A camera drone needs a cover over its electronics. It flies in sunshine and dry air, and the pilot must see from a distance which end is the nose. Take the top of the deck as zero height, its centre as origin, y aft.

The deck is 1.5 mm thick and reaches x ±71, y ±68. It has 3.2 mm holes at (±66, 16) and (±66, -20) for fixing, and at (±59, -20) for locating. The owner removes the cover without tools and must not be able to refit it backwards.

Inside, leads arch to 45 mm height at x ±27, y 22. A battery plug, 20.8 mm wide and 10.4 high, lies fore and aft with its centre 11.8 mm up and its joint at y 76.6; it is pulled out rearward with the cover on. Arm tubes swing beneath, their tops 4.5 mm below zero. Warm air must get out. Quantity: 5,000 a year.

Sunlight points to ASA, and this volume of a double-curved shell to injection moulding. The wall is 1.5 mm. The shell is about 162 mm wide, 187 long and 60 high, which clears the lead arches. Its rim hangs 3 mm below the deck's top, hiding the deck's edge while staying 1.5 mm above the swinging tubes.

Two hooded eyes, about 33 x 26 mm, mark the nose and let air in; three slots in the crown let it out. Black on black, the eyes still need a trial at a distance. One slide in the mould forms the whole face with both eyes.

Four ribbed posts, 7 mm across at the foot, take threaded inserts for thumb screws from below. Their uneven places, 16 and -20, and two 2.9 mm pegs by the front posts allow only one way on. The tail has a notch 23 mm wide and 22 high, open at the rim, so the cover drops over the battery's socket and the plug stays free.

CAD program (build123d, mm):

```python
"""Dome. The model's z = 0 is its rim, 3 mm below the deck's top; DOME_Z, ARM_Z and the heights worked out from ARM_Z count from the floor under the standing drone."""

import functools
import math
from build123d import *

ARM_Z = 237.5  # the arms' axes above the floor
INSERT_D = 4
INSERT_L = 4
DRAFT = 1
PLATE_GAP = 20
UPPER_T = 1.5
LOWER_TOP = ARM_Z - PLATE_GAP / 2
UPPER_Z = LOWER_TOP + PLATE_GAP
UPPER_TOP = UPPER_Z + UPPER_T
WINDOW_R = 2
DOME_Z, DOME_H, DOME_W, DOME_WALL = 246, 60, 161, 1.5
BAND, BAND_H = 0.5, 6.5  # the band round the rim stands so far proud
DOME_WAIST_Y, DOME_NOSE, DOME_NOSE_FULL, DOME_CROWN_Y = -5, 103, 2.1, -8
DOME_TAIL = 84
LATITUDES = (4, 16, 28, 40, 52, 64, 74, 82, 87)
EYE_X, EYE_Y, EYE_Z, EYE_SIZE, EYE_TOE, EYE_LEAN = 33.5, -98, 24, (33, 26), 12, 10
HOOD_LIP, HOOD_ROOT, HOOD_L, EYE_DRAFT, EYE_RUNOUT = 2.2, 3.2, 44, 0.8, 12
HOOD_BLEND, LIP_R = 6, 1.2
VENTS_Y, VENT, VENT_DEPTH = (-42, -22, -2), (38, 1.8), 12
NOSE_RIDGES = [[(-1.5, 26.5), (1.5, 26.5), (9.5, 47), (-9.5, 47)], [(2.7, 26.5), (10.5, 26.5), (19, 47), (10.7, 47)], [(-10.5, 26.5), (-2.7, 26.5), (-10.7, 47), (-19, 47)], [(-10, 20), (10, 20), (10.3, 25), (-10.3, 25)]]
NOSE_SHIFT = (0, -3.2, -2.1)  # the ridges are the dome's own face moved so far, and run out in the brow
DOME_SCREW_X, DOME_SCREW_Y, DOME_BOSS_D, DOME_RIB, DOME_RIB_X = 66, (16, -20), 7, (16, 1.2), 76
DOME_PEG_X, DOME_PEG_D, DOME_PEG_L = 59, 2.9, 2.5  # pegs by the front posts place the dome, and let it go on one way only
DOME_NOTCH = (23, 22)  # in the tail, for the battery's plug


def pairs(*places):
    """Each place and its mirror image on the left."""
    return [(side * x, y) for x, y in places for side in (1, -1)]


def polar(r, angle):
    return r * math.cos(math.radians(angle)), r * math.sin(math.radians(angle))


DOME_SCREWS, DOME_PEGS = pairs(*[(DOME_SCREW_X, y) for y in DOME_SCREW_Y]), pairs((DOME_PEG_X, DOME_SCREW_Y[1]))
UP = (Align.CENTER, Align.CENTER, Align.MIN)


def pin(x, y, z, d, h, draft=DRAFT):
    """A round boss or core pin, d across at height z, that narrows by its draft over h (downward if h is negative)."""
    plane = Plane((x, y, z), x_dir=(1, 0, 0), z_dir=(0, 0, math.copysign(1, h)))
    return Solid.make_cone(d / 2, d / 2 - abs(h) * math.tan(math.radians(draft)), abs(h), plane)


@functools.cache
def dome_body(inset=0):
    """The dome's smooth body, or what lies inset under its skin."""
    low, high = (math.sin(math.radians(a)) for a in (LATITUDES[0], LATITUDES[-1]))
    sections = []
    for latitude in LATITUDES:
        size = math.cos(math.radians(latitude))
        rise = (math.sin(math.radians(latitude)) - low) / (high - low)
        middle = DOME_WAIST_Y + (DOME_CROWN_Y - DOME_WAIST_Y) * (1 - size)
        ring = []
        for k in range(24):
            c, s = polar(1, 90 + 15 * k)
            length, full = (DOME_TAIL, 2) if s > 0 else (DOME_NOSE, DOME_NOSE_FULL)
            reach = size / (abs(c) ** full + abs(s) ** full) ** (1 / full)
            ring.append(Vector((DOME_W / 2 - inset) * reach * c, middle + (length - inset) * reach * s, (DOME_H - inset) * rise))
        sections.append(Wire([Edge.make_spline(ring, periodic=True, parameters=list(range(25)))]))
    return Solid.make_loft(sections)


def eye_barrel(side, front, back, start=0):
    """An oval barrel along y behind an eye's lip; front and back are added to the eye's half axes."""
    lip = Pos(side * EYE_X, EYE_Y - start, EYE_Z) * Rot(0, 0, side * EYE_TOE) * Rot(-EYE_LEAN, 0, 0)
    root = Pos(side * EYE_X, EYE_Y + HOOD_L, EYE_Z)
    a, b = EYE_SIZE[0] / 2, EYE_SIZE[1] / 2
    return Solid.make_loft([place * Wire([Edge.make_ellipse(a + more, b + more, Plane.XZ)]) for place, more in ((lip, front), (root, back))])


def eye_hood(side):
    """The barrel round an eye, with its lip rounded."""
    with BuildPart() as hood:
        add(eye_barrel(side, HOOD_LIP, HOOD_ROOT))
        fillet(hood.edges().sort_by(Axis.Y)[0], LIP_R)
    return hood.part


@functools.cache
def dome_outside():
    """The dome before it is hollowed: hoods, nose ridges, rim band, eyes and crown vents."""
    with BuildPart() as ridges:
        with BuildSketch(Plane.XZ.offset(DOME_NOSE / 2)):
            for corners in NOSE_RIDGES:
                Polygon(*corners, align=None)
        extrude(amount=DOME_NOSE)
        add(Pos(NOSE_SHIFT) * dome_body(), mode=Mode.INTERSECT)
    with BuildPart() as dome:
        add(dome_body())
        for side in (1, -1):
            add(eye_hood(side))
            fillet(dome.edges(Select.NEW).sort_by(SortBy.LENGTH)[-1], HOOD_BLEND)
        add(ridges.part)
        add(dome_body(-BAND).split(Plane.XY.offset(BAND_H), Keep.BOTTOM))
        for side in (1, -1):
            add(eye_barrel(side, 0, -EYE_DRAFT, start=EYE_RUNOUT), mode=Mode.SUBTRACT)
        with BuildSketch(Plane.XY.offset(DOME_H + 1)):
            with Locations(*[(0, y) for y in VENTS_Y]):
                SlotOverall(*VENT)
        extrude(amount=-VENT_DEPTH, taper=DRAFT, mode=Mode.SUBTRACT)
    return dome.part


@functools.cache
def dome_posts():
    """Four cored posts for threaded inserts, each tied to the wall by a rib, and two pegs ribbed to the front posts."""
    foot = UPPER_TOP - DOME_Z
    with BuildPart() as posts:
        for x, y in DOME_PEGS:
            add(pin(x, y, foot - DOME_PEG_L, DOME_PEG_D, DOME_H, -0.3))
        chamfer(posts.edges().group_by(Axis.Z)[0], 0.5)
        for x, y in DOME_SCREWS:
            add(pin(x, y, foot, DOME_BOSS_D, DOME_H, -0.5))
        with BuildSketch(Plane.XY.offset(foot + 1)):
            with Locations(*pairs(*[(DOME_RIB_X, y) for y in DOME_SCREW_Y])):
                Rectangle(*DOME_RIB)
            with Locations(*pairs(((DOME_PEG_X + DOME_SCREW_X) / 2, DOME_SCREW_Y[1]))):
                Rectangle(DOME_SCREW_X - DOME_PEG_X, DOME_RIB[1])
        extrude(amount=DOME_H, taper=-0.5)
        add(dome_body(DOME_WALL / 2), mode=Mode.INTERSECT)
        for x, y in DOME_SCREWS:
            with Locations((x, y, foot)):
                Cylinder(INSERT_D / 2, INSERT_L, align=UP, mode=Mode.SUBTRACT)
            add(pin(x, y, foot + INSERT_L, INSERT_D - 0.4, DOME_H, 0.5) & dome_body(DOME_WALL + 0.5), mode=Mode.SUBTRACT)
    return posts.part


@functools.cache
def dome_notch():
    """Open at the rim, so that the dome comes down over the battery's socket."""
    wide, high = DOME_NOTCH
    flare = high * math.tan(math.radians(2 * DRAFT))
    with BuildPart() as notch:
        with BuildSketch(Plane.XZ.offset(-DOME_TAIL)) as gate:
            Polygon((-wide / 2 - flare, 0), (wide / 2 + flare, 0), (wide / 2, high), (-wide / 2, high), align=None)
            fillet(gate.vertices().group_by(Axis.Y)[-1], WINDOW_R)
        extrude(amount=DOME_TAIL / 3)
    return notch.part


with BuildPart() as dome:
    add(dome_outside())
    add(dome_body(DOME_WALL), mode=Mode.SUBTRACT)
    add(dome_notch(), mode=Mode.SUBTRACT)
    add(dome_posts())

result = dome.part
```
